Needed: 300 a year of a member that joins the tops of a robot's two posts and carries lights, camera and stop button under plastic covers.

Datum: midway between the posts, level with their tops; x across, z up (mm).
- Posts: M6 threads at x ±240, y ±17 and ±51; 12 mm cable ways at x ±240, y 0.
- Covers: M4 at x ±120, y ±42. Inside they are 533 x 145, with 20 corners.
- Light boards: M3 at x ±215, y ±34. They shine out sideways beyond x ±178, at z 4 to 23.
- Camera: M4 at x -4 and 30, y 38. Its plug, 12 x 6.5, passes at (206, -17) and (13, 36).
- Loads: 200 N down at x -178, y 0; or 16 N m about y at each post.

The part is a bridge with many holes, so I take 3 mm 5052 aluminium, cut by laser and bent. A flat of 510 x 122 mm lies on the post tops. Flanges along both edges bring the depth to 26 mm.

The flanges end at x = ±170, so that they do not shade the lit ends. The flat alone must therefore carry the blow at x = -178. With the ends taken as free to tilt at the screws, 200 N gives 200 x 62 x 418/480 = 10.8 N m. Over 122 x 3 mm that is 59 MPa.

At the posts the row of holes leaves 84 mm of width, and 16 N m gives about 128 MPa. Both stay below the yield, near 190 MPa.

Slots of 20 x 10 mm pass the camera's plug and leave room for a bush round the cable.

The part in CadQuery (millimetres):

```python
"""Beam."""

import cadquery as cq

CLEAR = {3: 3.4, 4: 4.5, 5: 5.5, 6: 6.6}
HEAVY_SHEET = 3
STANDOFF_D = 4.2
SIDES = (1, -1)
POST_X = 220
POST_T = 40
GROOVE_PITCH = 34
GROOVE_YS = [GROOVE_PITCH * (k - 1.5) for k in range(4)]
PORT_X = POST_X + POST_T / 2
CABLE_HOLE = 12
COVER_SCREWS = [(120, 42)]
CAMERA_X = 13
BRACKET_SCREWS, CAMERA_LEAD = [(CAMERA_X + u, 38) for u in (-17, 17)], (CAMERA_X, 36)
BEAM_L = 510
BEAM_W = 134
BEAM_FLANGE = 340
BEAM_H = 26
USB_SLOT = (20, 10)
BEAM_SLOT_X = POST_X - 14
LIGHT_X = 228
LIGHT_SCREWS = [(-13, -34), (-13, 34)]


def four(points):
    """Points mirrored into all four quarters."""
    return [(sx * x, sy * y) for x, y in points for sx in SIDES for sy in SIDES]


def trough(width, height, radius, bottom=0.0):
    """A block as long as the flanges, with its two long bottom edges rounded."""
    return (
        cq.Workplane("XY", origin=(0, 0, bottom))
        .box(BEAM_FLANGE, width, height, centered=(True, True, False))
        .edges("|X and <Z")
        .fillet(radius)
    )


PORTS = [(side * PORT_X, y) for side in SIDES for y in GROOVE_YS]
POST_WAYS = [(side * PORT_X, 0) for side in SIDES]

# Where the camera's lead goes into the bridge, and comes out again.
LEAD_SLOTS = [(BEAM_SLOT_X, GROOVE_YS[1]), CAMERA_LEAD]

LIGHT_STANDOFFS = [(side * (LIGHT_X + u), v) for side in SIDES for u, v in LIGHT_SCREWS]

t, flat = HEAVY_SHEET, BEAM_W - 4 * HEAVY_SHEET

# Each bend has an inner radius of one thickness.
channel = trough(BEAM_W, BEAM_H, 2 * t).cut(trough(BEAM_W - 2 * t, BEAM_H, t, bottom=t))

beam = (
    cq.Workplane("XY")
    .box(BEAM_L, flat, t, centered=(True, True, False))
    .edges("|Z")
    .fillet(6)
    .union(channel)
    .copyWorkplane(cq.Workplane("XY", origin=(0, 0, t)))
    .pushPoints(PORTS)
    .hole(CLEAR[6])
    .pushPoints(POST_WAYS)
    .hole(CABLE_HOLE)
    .pushPoints(four(COVER_SCREWS) + BRACKET_SCREWS)
    .hole(CLEAR[4])
    .pushPoints(LIGHT_STANDOFFS)
    .hole(STANDOFF_D)
    .pushPoints(LEAD_SLOTS)
    .slot2D(*USB_SLOT)
    .cutBlind(-t)
)

result = beam
```
